Cool the mains-side semiconductors of a 900 W supply: 44 W in all, in 40 °C air, staying well under a 100 °C cut-out. A fan above, which starts 61 mm from the exhaust wall, blows down, and the air leaves toward that wall.

Datums: board top, the sink's vertical mid-plane, exhaust wall. The insulated packages stand upright against two faces 3 mm either side of the mid-plane, each on an M3 screw 16.5 mm up. Left face: 22, 38 and 52 mm from the wall, and at 69 mm, on a like screw, the ring lug of a temperature sensor. Right face: 30, 62 and 77 mm. The tallest package reaches 24 mm, and a 20 mm high choke stands close to the right face.

Two 2.5 mm knurled pins, 7.2 mm long above the board, join the sink to it at 13 and 91 mm. Room: 29 mm left, 18 mm right, 52 mm up, 5 to 115 mm from the wall; but a board screw at 110 mm, 4 mm right of the mid-plane, must stay open to a driver from above. 30,000 a year.

The section is constant along the air's way out, so it is extruded in 6063 aluminium, sawn to 90 mm, drilled and tapped.

A 6 mm spine carries the packages on both faces. At 24.5 mm, just above the tallest one, it widens into a 3 mm deck that also passes over the choke. Ten fins, 1.3 mm thick and 22.5 mm high, stand on the deck. They open upward to the fan, which covers their last 38 mm, and their gaps lead the air from there to the exhaust wall.

The whole surface is about 0.05 m². To stay 45 K above the air, 44 W needs 44 / (0.05 x 45) = 20 W/m²K; that must be tested with the fan. The 2.8 mm gaps are 8 times as deep as wide, which calls for a heat-sink die. Roots and edges are rounded to 0.5 mm.

The screw holes go right through the spine. The pin holes are 8.2 mm deep, 1 mm more than the pins need.

The model, in FreeCAD:

```python
"""Primary heat sink."""

import FreeCAD as App
import Part
from FreeCAD import Vector

M3 = 3
SPINE = 6
FIN_ROOT = 24.5
FIN_R = 0.5
COMB_X, COMB_H, DECK, COMB_T, COMB_FINS = (-26.5, 12), 50, 3, 1.3, 10
SINK_SCREW_H, SINK_PIN, SINK_PIN_IN = 16.5, 2.5, 7.2
PRIMARY = {"ends": (9, 99), "feet": (13, 91), "parts": {"Q1": (22, -1), "Q2": (38, -1), "D2": (52, -1), "D1": (30, 1), "Q3": (62, 1), "Q4": (77, 1), "TH2": (69, -1)}}  # y, side


def comb_section():
    """(x, z) round the primary's profile: a spine for the semiconductors, and upright fins that open toward the fan."""
    left, right = COMB_X
    pitch, floor = (right - left - COMB_T) / (COMB_FINS - 1), FIN_ROOT + DECK
    fins = [p for k in range(COMB_FINS) for x in [right - k * pitch] for p in ((x, floor), (x, COMB_H), (x - COMB_T, COMB_H), (x - COMB_T, floor))]
    return [(SPINE / 2, 0), (SPINE / 2, FIN_ROOT), (right, FIN_ROOT), *fins[1:-1], (left, FIN_ROOT), (-SPINE / 2, FIN_ROOT), (-SPINE / 2, 0)]


sink = PRIMARY
profile = comb_section()

y0, y1 = sink["ends"]
section = Part.Face(Part.makePolygon([Vector(x, y0, z) for x, z in [*profile, profile[0]]]))
body = section.extrude(Vector(0, y1 - y0, 0))
body = body.makeFillet(FIN_R, [e for e in body.Edges if e.BoundBox.YLength > 1])

screws = [
    Part.makeCylinder(M3 / 2, SPINE, Vector(-SPINE / 2, y, SINK_SCREW_H), Vector(1, 0, 0))
    for y, _ in sink["parts"].values()
]
pins = [Part.makeCylinder(SINK_PIN / 2, SINK_PIN_IN + 1, Vector(0, y, 0)) for y in sink["feet"]]

result = body.cut(screws + pins)
Part.show(result)
```
